As a drive caddy slides into its bay, this part must touch the bay's steel right wall, drain static charge and press the caddy against its left guide.

It sits in a pocket in the outer face of the metal rail. Datum: the centre of a lug on the pocket's floor, 2.2 mm long and 1.2 mm high, whose end can be upset. The pocket reaches 23.5 mm ahead of the lug and 9 mm behind it; it is 5.4 mm high and 1 mm deep. The bay wall passes 1.2 mm above the pocket's floor.

The wall's edge arrives from behind as the caddy goes in and leaves the same way, so neither direction may catch. A force of 1 to 6 N on the wall is right. It may be pressed flush with the rail and must recover, for 500 swaps. We need 100,000 a year.

Contact and side force both come from a bowed leaf. It is stainless spring steel 301, 0.12 mm thick and 4.6 mm wide, blanked in a compound die and bowed with the burr toward the rail.

The bow spans 17.5 mm and rises 2.4 mm from the pocket's floor. The bay wall presses it down 1.2 mm. By beam formulas that gives about 1.4 N with free ends and 5.5 N with clamped ends; the real leaf lies between.

Only the rear end is fixed, by an eye over the lug, which is then upset. The front end slides, because flattening the bow lengthens it by about 0.6 mm and the pocket leaves 1.2 mm. Clamped at both ends, it could not flatten without buckling.

Both flanks slope at 16 degrees, so the wall's edge rides over the bow either way.

CAD program (FreeCAD, mm):

```python
"""Side spring."""

import math

import FreeCAD as App
import Part
from FreeCAD import Vector

LUG = (2.2, 1.2)
LEAF_T, LEAF_W, LEAF_X, LEAF_APEX, LEAF_SPAN, LEAF_RISE, LEAF_RADII = 0.12, 4.6, (-22.3, 3), -12.5, 17.5, 2.5, (2, 5, 2)
LEAF_PATH = [(x, -LEAF_T / 2 - rise) for x, rise in [
    (LEAF_X[1], 0), (LEAF_APEX + LEAF_SPAN / 2, 0), (LEAF_APEX, LEAF_RISE), (LEAF_APEX - LEAF_SPAN / 2, 0), (LEAF_X[0], 0)]]
LEAF_EYE = LUG[0] + 0.2, LUG[1] + 0.2


def strip(path, radii, thickness):
    """The section of a strip that is bent along the path, with these inside radii."""
    points = [Vector(x, y, 0) for x, y in path]
    directions = [(b - a).normalize() for a, b in zip(points, points[1:])]
    normals = [Vector(-d.y, d.x, 0) * (thickness / 2) for d in directions]

    # Where each bend starts and ends on the centre line, its centre and the way from there to the corner
    bends = []
    for i, r in enumerate(radii):
        before, after = directions[i], directions[i + 1]
        half = before.getAngle(after) / 2
        setback = (r + thickness / 2) * math.tan(half)
        outward = (before - after).normalize()
        centre = points[i + 1] - outward * ((r + thickness / 2) / math.cos(half))
        bends.append((points[i + 1] - before * setback, points[i + 1] + after * setback, centre, outward))

    # Out along one side, back along the other
    first = points[0] + normals[0]
    edges = []
    at = first
    for i, (start, end, centre, outward) in enumerate(bends):
        a, b = start + normals[i], end + normals[i + 1]
        middle = centre + outward * (a - centre).Length
        edges += [Part.LineSegment(at, a).toShape(), Part.Arc(a, middle, b).toShape()]
        at = b
    for p in (points[-1] + normals[-1], points[-1] - normals[-1]):
        edges.append(Part.LineSegment(at, p).toShape())
        at = p
    for i, (start, end, centre, outward) in reversed(list(enumerate(bends))):
        a, b = end - normals[i + 1], start - normals[i]
        middle = centre + outward * (a - centre).Length
        edges += [Part.LineSegment(at, a).toShape(), Part.Arc(a, middle, b).toShape()]
        at = b
    last = points[0] - normals[0]
    edges += [Part.LineSegment(at, last).toShape(), Part.LineSegment(last, first).toShape()]
    return Part.Face(Part.Wire(edges))


section = strip(LEAF_PATH, LEAF_RADII, LEAF_T)
section.translate(Vector(0, 0, -LEAF_W / 2))
eye = Part.makeBox(LEAF_EYE[0], 1, LEAF_EYE[1], Vector(-LEAF_EYE[0] / 2, -0.5, -LEAF_EYE[1] / 2))
spring = section.extrude(Vector(0, 0, LEAF_W)).cut(eye)

result = spring
Part.show(result)
```
